A finned cooling plate closes an opening in the belly of each of a drone's two booms. Design the piece that holds one end of it; there are two a boom, so 480 a year.

Datum: the plate's screw hole, on the plate's inner face; z up, y along the boom, away from the plate's middle.
- Plate: 24 mm wide, with a 3.4 mm hole. It must come off from below for service.
- Boom shell: 0.9 mm thick, open for 12.4 mm to each side of the centre. Its inner face is about 11 mm from the centre at z = 0 and 16 mm at z = 6.5. The surface data is supplied.
- A speed controller ends at y = −7, and the opening ends at y = 6.5.
- Motor leads cross at z = 6.6.

The plate with its controllers weighs 0.15 kg and sees 3 g. It can reach 85 °C after a hover.

The piece bridges the opening and is bonded to the shell's curved flanks on both sides. Those curves and the small size suit printed nylon, which also stands 85 °C at this light load: half of 0.15 kg at 3 g is about 2.2 N.

It is 12 mm long, which leaves 1 mm to the controller and 0.5 mm to the end of the opening. The motor leads limit its height, and 6.5 mm passes just under them. Its outline follows the shell with a 0.15 mm glue line and is about 32 mm wide at the top.

The flat underside is the plate's seat. A 4 mm hole runs right through and takes an M3 × 5 metal insert from below, so the plate can be taken off repeatedly without wearing the nylon.

The model, in build123d:

```python
"""Cooler block. Bonded across the boom's belly; its insert takes a screw of the cooling plate. z = 0 on the boom's axis."""

import math
from bisect import bisect
from functools import cache
from itertools import accumulate
from typing import NamedTuple
from build123d import *

BOND = 0.15
SKIRT = 3  # a formed shell's tool reaches this far past the parting
DRAFT = 3
BOOM_WALL = 0.9
BOOM_Z = 103
BOOM_END = 395
POD_TOP = ((380, 14, 10.5, 3), (364, 24, 12.9, 4.5), (340, 29, 13.1, 5), (316, 25, 13.1, 4.5), (292, 17, 13.1, 2.8), (266, 13.6, 13.1, 2.4))
POD_BOTTOM = ((380, 14, 7, 2.2), (364, 24, 10.5, 2.4), (340, 29, 13.5, 2.6), (316, 25, 14, 3), (292, 17, 13.3, 2.5), (266, 13.6, 13.1, 2.4))
PYLON_TOP = ((225, 13.6, 13.1, 2.4), (185, 15, 13.1, 2.4), (140, 19, 14, 2.4), (108, 19, 20, 3), (80, 19, 23.2, 4), (-15, 19, 23.2, 4), (-62, 17, 23.2, 4), (-100, 14, 21, 2.8), (-135, 13.6, 13.1, 2.4))
PYLON_BOTTOM = ((225, 13.6, 13.1, 2.4), (185, 15, 18, 2.6), (140, 19, 29, 6), (108, 19, 29, 6), (80, 19, 29, 6), (-15, 19, 29, 6), (-62, 17, 17.5, 2.6), (-100, 14, 13.3, 2.4), (-135, 13.6, 13.1, 2.4))
COOLER = (24, 152, 1.5)
COOLER_Y = 62
COOLER_Z = 74
COOLER_BLOCK = (12, 6.5)


def tan(degrees):
    return math.tan(math.radians(degrees))


def solve(f, a, b):
    """Where f changes its sign between a and b."""
    rising = f(a) < 0
    for _ in range(32):
        mid = (a + b) / 2
        a, b = (mid, b) if (f(mid) < 0) == rising else (a, mid)
    return mid


def smooth(xs, vs, x):
    """The value at x of a fair curve through the points, which never overshoots them."""
    hs = [b - a for a, b in zip(xs, xs[1:])]
    rates = [(b - a) / h for a, b, h in zip(vs, vs[1:], hs)]
    slopes = [rates[0], *(3 * (g + h) / ((2 * h + g) / p + (h + 2 * g) / q) if p * q > 0 else 0 for p, q, g, h in zip(rates, rates[1:], hs, hs[1:])), rates[-1]]
    k = min(max(bisect(xs, x) - 1, 0), len(hs) - 1)
    t, h = (x - xs[k]) / hs[k], hs[k]
    return (1 + 2 * t) * (1 - t) ** 2 * vs[k] + t * (1 - t) ** 2 * h * slopes[k] + t * t * (3 - 2 * t) * vs[k + 1] + t * t * (t - 1) * h * slopes[k + 1]


class Hull(NamedTuple):
    """Half of a streamlined body along y. Rows: y, both edges along the parting, height over the parting, fullness."""
    front: float
    back: float
    closed: bool
    rows: tuple
    across: tuple
    out: tuple
    step: float
    draft: float

    @cache
    def station(self, y, depth):
        front, back = self.front - depth, self.back + depth
        rows = [(v, lo + depth, hi - depth, high - depth, n) for v, lo, hi, high, n in self.rows]
        middle = (rows[0][1] + rows[0][2]) / 2
        rows = [(front, middle, middle, 0, 2), *rows] + [(back, middle, middle, 0, 2)] * self.closed
        along = lambda v: math.sqrt(max(front - v, 0)) - (math.sqrt(max(v - back, 0)) if self.closed else 0)
        return [smooth([along(r[0]) for r in rows], [r[k] for r in rows], along(y)) for k in range(1, 5)]

    def point(self, y, turn, depth=0):
        """The point at y, depth under the paint; turn runs from 0 at one edge to 180 at the other."""
        lo, hi, high, n = self.station(y, depth)
        c, s = math.cos(math.radians(turn)), abs(math.sin(math.radians(turn)))
        r = (abs(c) ** n + s ** n) ** (-1 / n)
        rise = (high + SKIRT) * r * s
        return Vector(0, y, 0) + Vector(self.across) * ((lo + hi) / 2 + ((hi - lo) / 2 - rise * tan(self.draft)) * r * c) + Vector(self.out) * (rise - SKIRT)

    def section(self, y, depth, foot):
        """The curve of a cross-section, from foot above the parting, or from the skirt's edge."""
        start = 0 if foot is None else solve(lambda t: self.point(y, t, depth).dot(Vector(self.out)) - foot, 0, 90)
        step = (180 - 2 * start) / 20
        points = [self.point(y, start + step * k, depth) for k in range(21)]
        ways = [(self.point(y, t + step / 100, depth) - self.point(y, t, depth)) * 100 for t in (start, 180 - start - step / 100)]
        return Edge.make_spline(points, ways, parameters=list(range(21)), scale=False)

    @cache
    def solid(self, depth=0, foot=None):
        front, back = self.front - depth, self.back + depth * self.closed
        ends = list(accumulate((0.4, 0.9, 1.6, 2.5, 3.6, 5, 7, 9)))
        first, last = front - ends[-1], back + ends[-1] * self.closed
        count = round((first - last) / self.step)
        ys = [front - d for d in ends[:-1]] + [first + (last - first) * (k / count) ** (1 if self.closed else 1.3) for k in range(count + 1)] + [back + d for d in ends[-2::-1]] * self.closed
        return Solid.make_loft([Wire([curve := self.section(y, depth, foot), Edge.make_line(curve @ 1, curve @ 0)]) for y in ys])


BOOM_TOP, BOOM_BOTTOM = (Hull(BOOM_END, -BOOM_END, True, tuple((y, -w, w, h, n) for y, w, h, n in (*pod, *pylon, *((-r[0], *r[1:]) for r in pod[::-1]))), (1, 0, 0), (0, 0, way), 13, DRAFT)
                         for pod, pylon, way in ((POD_TOP, PYLON_TOP, 1), (POD_BOTTOM, PYLON_BOTTOM, -1)))


def facing_up(face):
    return face if face.normal_at().Z > 0 else -face


def across(y):
    """The plane across the boom at y, with x and z as its axes."""
    return Plane.XZ.offset(-y)


def outline(*points):
    """A flat face with these corners."""
    area = sum(a[0] * b[1] - a[1] * b[0] for a, b in zip(points, points[1:] + points[:1]))
    return Face(Wire.make_polygon(points if area > 0 else points[::-1]))


def between(x0, x1, y0, y1):
    return outline((x0, y0), (x1, y0), (x1, y1), (x0, y1))


floor = COOLER_Z + COOLER[2] - BOOM_Z
belly = across(COOLER_Y).to_local_coords(BOOM_BOTTOM.section(COOLER_Y, BOOM_WALL + BOND, 0))
with BuildPart() as p:
    with BuildSketch(Plane.XZ):
        add(facing_up(Face(Wire([belly, Edge.make_line(belly @ 1, belly @ 0)]))))
        add(between(-30, 30, floor, floor + COOLER_BLOCK[1]), mode=Mode.INTERSECT)
    extrude(amount=COOLER_BLOCK[0] / 2, both=True)
    Hole(2)

result = p.part
```
